- Ties two columns of a room-sized frame together at the top. One serves the front of the frame, one the rear.
- Columns: facing sides 3,590 mm apart; the beam's middle is 2.4 m above their lower fixing.
- End plates: 12 mm thick, 160 × 210 mm, welded to each end. Four M10 screws, 90 × 130 mm apart, go from the beam's side into the column and must be reached with a key.
- Sheet header, on the rear one only: 26 kg, held to the beam's underside by eight M5 screws from below. They lie 40 mm from the face that looks into the room, at ±300, ±900, ±1,097.5 and ±1,697.5 mm from the middle.
- A 6 mm cable has to be laid along the front one.
- Sideways push at the column tops: 2.8 kN.
- The face toward the patient should be plain.
- 120 a year, indoors.

Access decides the section. In a closed tube nobody could reach the M10 screws behind the end plates or lay the cable, so the beam is a channel with its open side away from the patient and its plain back toward the room.

It is sawn from S235 channel, 210 mm high, 160 mm wide and 8 mm thick, which matches the end plates' outline. No standard rolled channel has such wide flanges, so the section is made to order. Between the two plates it is 3,566 mm long. The lower flange has eight M5 holes, at the front too, so that both beams are one part; 8 mm of steel holds those threads without nuts.

Stress is no issue. If this beam alone braces the push, its end moment is about 2.8 kN × 2.4 m / 4 = 1.7 kN·m. On a section modulus of 295,000 mm³ that is 6 MPa. Under its own 115 kg and the header it sags about 0.1 mm. The depth serves the joint: with screws 130 mm apart, each upper one sees about 6.5 kN.

CAD program (FreeCAD, mm):

```python
"""End beam."""

import FreeCAD as App
import Part
from FreeCAD import Vector

FRAME_Y = -1800
COLUMN = 160
COLUMN_X = 1875
COLUMN_Y = 1900
BEAM_H, BEAM_WALL, END_PLATE_T = 210, 8, 12
END_HALF = COLUMN_X - COLUMN / 2 - END_PLATE_T
HEADER_SPLIT = 1000
HEADER_SCREW_Y = 60
HEADER_END = COLUMN_X - COLUMN / 2 - 2 - HEADER_SPLIT
HEADER_SCREWS, HEADER_END_SCREWS = [-900, -300, 300, 900], [-300, 300]


def block(x, y, z):
    return Part.makeBox(x[1] - x[0], y[1] - y[0], z[1] - z[0], Vector(x[0], y[0], z[0]))


def holes(points, d, span):
    return [Part.makeCylinder(d / 2, span[1] - span[0], Vector(x, y, span[0])) for x, y in points]


def beam(half):
    outer = block((0, COLUMN), (-half, half), (-BEAM_H / 2, BEAM_H / 2))
    inner = block((BEAM_WALL, COLUMN), (-half, half), (BEAM_WALL - BEAM_H / 2, BEAM_H / 2 - BEAM_WALL))
    return outer.cut(inner)


LOWER_FLANGE = (-BEAM_H / 2, BEAM_WALL - BEAM_H / 2)
HEADER_BOLTS = HEADER_SCREWS + [s * (HEADER_SPLIT + HEADER_END / 2 + 1 + x) for s in (-1, 1) for x in HEADER_END_SCREWS]
HEADER_SCREW_IN = HEADER_SCREW_Y - (FRAME_Y + COLUMN_Y - COLUMN / 2)

result = beam(END_HALF).cut(holes([(HEADER_SCREW_IN, y) for y in HEADER_BOLTS], 5, LOWER_FLANGE))
Part.show(result)
```
